A wheeled chair stands on five legs that slide up and down for height, and this upright housing guides each one from the frame. Take as datum the foot of the housing, midway between two vertical 12 mm rods 23 mm apart. The frame's underside is 182 mm above; 6 mm plates that hold the rods close the bottom and top. A slider 40 mm wide and 38 mm high runs on the rods. Its back is 16.5 mm behind them, and its arm leaves forwards over the full height. An 11 mm spring button in its back must lock at 157 mm and at five positions below, 26 mm apart; at the highest the slider rests against the top plate. One leg may carry 750 N. Indoor use, wiped down; 500 a year.

The arm has to leave at every height, so a closed tube is out. I fold a channel from 2.5 mm S235 sheet, 47 mm wide, 40 mm deep and 182 mm high. That leaves 1 mm beside and behind the slider. Laser cutting puts the button holes in the flat blank, and two bends follow. The slots are milled after that, and the plates are then welded in.

The button holes are 11.3 mm. At 750 N the button presses on 11 × 2.5 mm, or 27 MPa, and 14.7 mm of metal stays between the lower holes. The top hole is 2 mm longer, because there the plate sets the height and a round hole would compete with it. Two slots, 6 × 144 mm, flank the row and show the rods. They lie only 3.5 mm from the bends, over the mouth of the 16 mm bending die, and would spoil the fold if they were cut in the blank; a 6 mm cutter makes them in the folded channel. The channel is painted with the frame.

CAD program (FreeCAD, mm):

```python
"""Post. A channel with a row of holes for the snap button, between two slots that show the rods. At the top hole the slider bears on the plate, so that hole is long."""

import FreeCAD as App
import Part
from FreeCAD import Vector


SIDES = (1, -1)
RAIL = (25, 40, 2)
RAIL_Z = 402
RAIL_LOW = RAIL_Z - RAIL[1] / 2
POST_Z = 200
POST_H, POST_HALF, POST_DEEP, POST_T = RAIL_LOW - POST_Z, 23.5, 20, 2.5
POST_PLATE_T, POST_SLOT, POST_SLOT_Y = 6, (6, 144), 12
LEG_TRAVEL = 130
LEG_STEPS = 5
LEG_TOP = POST_H - POST_PLATE_T
SLIDER_H = 38
BUTTON_Z = LEG_TOP - SLIDER_H / 2
BUTTON_HOLE = 11.3


def rounded_block(x, half, length, r):
    """A block as high as the post, from x onwards, with its two upright edges at x rounded."""
    block = Part.makeBox(length, 2 * half, POST_H, Vector(x, -half, 0))
    edges = [e for e in block.Edges if abs(e.CenterOfMass.x - x) < 0.01 and abs(e.CenterOfMass.y) > half - 0.01
             and abs(e.CenterOfMass.z - POST_H / 2) < 0.01]
    return block.makeFillet(r, edges)


def slot(w, h, y, z):
    """An upright slot with round ends, centred on (y, z), that cuts the plate."""
    x, r, straight = -30, w / 2, h / 2 - w / 2
    a, b = Vector(x, y - r, z - straight), Vector(x, y + r, z - straight)
    c, d = Vector(x, y + r, z + straight), Vector(x, y - r, z + straight)
    wire = Part.Wire([
        Part.Arc(a, Vector(x, y, z - h / 2), b).toShape(),
        Part.LineSegment(b, c).toShape(),
        Part.Arc(c, Vector(x, y, z + h / 2), d).toShape(),
        Part.LineSegment(d, a).toShape(),
    ])
    return Part.Face(wire).extrude(Vector(30, 0, 0))


post = rounded_block(-POST_DEEP, POST_HALF, 2 * POST_DEEP, 2 * POST_T)
post = post.cut(rounded_block(POST_T - POST_DEEP, POST_HALF - POST_T, 2 * POST_DEEP, POST_T))

for k in range(1, LEG_STEPS + 1):
    z = BUTTON_Z - k * LEG_TRAVEL / LEG_STEPS
    post = post.cut(Part.makeCylinder(BUTTON_HOLE / 2, 30, Vector(-30, 0, z), Vector(1, 0, 0)))
post = post.cut(slot(BUTTON_HOLE, BUTTON_HOLE + 2, 0, BUTTON_Z))
for s in SIDES:
    post = post.cut(slot(*POST_SLOT, s * POST_SLOT_Y, POST_H / 2))

result = post
Part.show(result)
```
